We need three of these a year: the ring at the top of a satellite's sheet-metal drum, where the removable dome comes off for service. Take the joint plane as datum. The drum, 584.2 mm outside with a 1.52 mm rolled wall and its seam at 112 degrees, ends 2 mm below it. The dome's ring lands on the plane, and its lip, 570.84 mm in diameter, reaches 18 mm down inside. A row of 36 M4 screws lies 12 mm below the plane, every 10 degrees from 7. Every third one, starting with the first, goes on into threads in the lip; the others hold only the drum. A 3 × 10 mm dowel at 112 degrees must stand 2.5 mm proud to clock the dome. A sensor inside the drum starts 24.5 mm below the plane. The joint carries about 3 kN at launch.

The dome must come off without disturbing the drum, so the ring has to stay with the drum and give the dome a true seat. I route it from 6061 plate, sleeve first.

The sleeve is 580.76 mm outside, which leaves a 0.2 mm glue gap to the rolled drum, and 571.24 mm inside, which leaves 0.2 mm round the dome's lip. It stops 24 mm down, clear of the sensor. A 2 mm brim covers the drum's edge, so the dome lands on a machined face and not on cut sheet. The sleeve's lower edge is chamfered 1.5 mm to enter the drum, and the bore 0.5 mm to take the lip.

Twenty-four holes are tapped M4 for the drum alone. The other twelve are 4.5 mm clearance, so their screws pull on the lip. The dowel hole leaves only 0.4 mm of sleeve outside it, and the drum's seam lies just there, so I don't count on the sheet to back that thin spot. The brim backs the hole's mouth, where the dowel bears hardest, with 2.1 mm of metal outside it; below the brim the wall stays thin.

The model, in build123d:

```python
"""Upper flange."""

from build123d import *

CLEAR = {2: 2.4, 3: 3.4, 4: 4.5, 5: 5.5, 6: 6.6, 8: 9}
LEAD_IN = 0.5  # chamfer that starts a fit
EDGE_BREAK = 0.4  # chamfer on a cut edge that a hand meets
DRUM_R, DRUM_L, SKIN = 292.1, 272, 1.52
DRUM_SCREWS = 36
DRUM_SCREW_AZ = 7
TOP_ROW = 256
DRUM_SEAM_AZ = 112
GIRTH_GAP = 0.2
RING_LEAD_IN = 1.5
FLANGE_BRIM = 2
FLANGE_R = DRUM_R - SKIN - GIRTH_GAP
FLANGE_WALL = 4.76
FLANGE_H = 24
LAND = 4  # rim of the dome ring, between drum and dome
DRUM_TOP = DRUM_L - LAND
RING_DOWEL_RISE = 2.5  # a dowel clocks the dome on the drum
DOWEL_D = 3


def spread(count, first=0):
    return [first + 360 * k / count for k in range(count)]


def polar(r, az, z=0):
    return Rot(0, 0, az) * Pos(r, 0, z)


def radial(az, r, z):
    return polar(r, az, z) * Rot(0, 90, 0)


def lowered(places, z):
    return [Pos(0, 0, -z) * p for p in places]


DRUM_AZ = spread(DRUM_SCREWS, DRUM_SCREW_AZ)
TOP_SCREWS = [radial(a, DRUM_R, TOP_ROW) for k, a in enumerate(DRUM_AZ) if k % 3]
JOINT_SCREWS = [radial(a, DRUM_R, TOP_ROW) for a in DRUM_AZ[::3]]
RING_DOWEL = polar(FLANGE_R - FLANGE_WALL / 2 + 0.5, DRUM_SEAM_AZ, DRUM_TOP)


def outline(*points, on=Plane.XY, rounds=None, breaks=()):
    """A face through points. A third number is the radius of the arc that arrives there, positive clockwise; rounds gives corners their radius, and breaks lists those that are chamfered."""
    with BuildSketch() as sketch:
        with BuildLine():
            for a, b in zip(points, points[1:] + points[:1]):
                RadiusArc(a[:2], b[:2], b[2]) if len(b) == 3 else Line(a[:2], b[:2])
        make_face()
        for k, radius in (rounds or {}).items():
            fillet(sketch.vertices().sort_by_distance(points[k][:2])[0], radius)
        for k in breaks:
            chamfer(sketch.vertices().sort_by_distance(points[k][:2])[0], EDGE_BREAK)
    face = sketch.face()
    return on * (face if face.normal_at().Z > 0 else -face)


def section(*points, rounds=None, breaks=()):
    """Half the section of a round piece, as (radius, height)."""
    return outline(*points, on=Plane.XZ, rounds=rounds, breaks=breaks)


def cut(places, *points):
    with Locations(*places):
        add(Solid.revolve(section(*points), 360, Axis.Z), mode=Mode.SUBTRACT)


def drill(places, d, depth, point=False, above=1):
    cut(places, (0, above), (d / 2, above), (d / 2, -depth), (0, -depth - 0.3 * d * point))


bore = FLANGE_R - FLANGE_WALL
with BuildPart() as flange:
    revolve(section((bore, -FLANGE_H), (FLANGE_R - RING_LEAD_IN, -FLANGE_H), (FLANGE_R, RING_LEAD_IN - FLANGE_H), (FLANGE_R, -FLANGE_BRIM), (DRUM_R, -FLANGE_BRIM), (DRUM_R, 0),
                    (bore + LEAD_IN, 0), (bore, -LEAD_IN)), Axis.Z)
    drill(lowered(TOP_SCREWS, DRUM_TOP), 4, 8)  # M4
    drill(lowered(JOINT_SCREWS, DRUM_TOP), CLEAR[4], 8)
    drill(lowered([RING_DOWEL], DRUM_TOP), DOWEL_D, 10.5 - RING_DOWEL_RISE, point=True)

result = flange.part
```
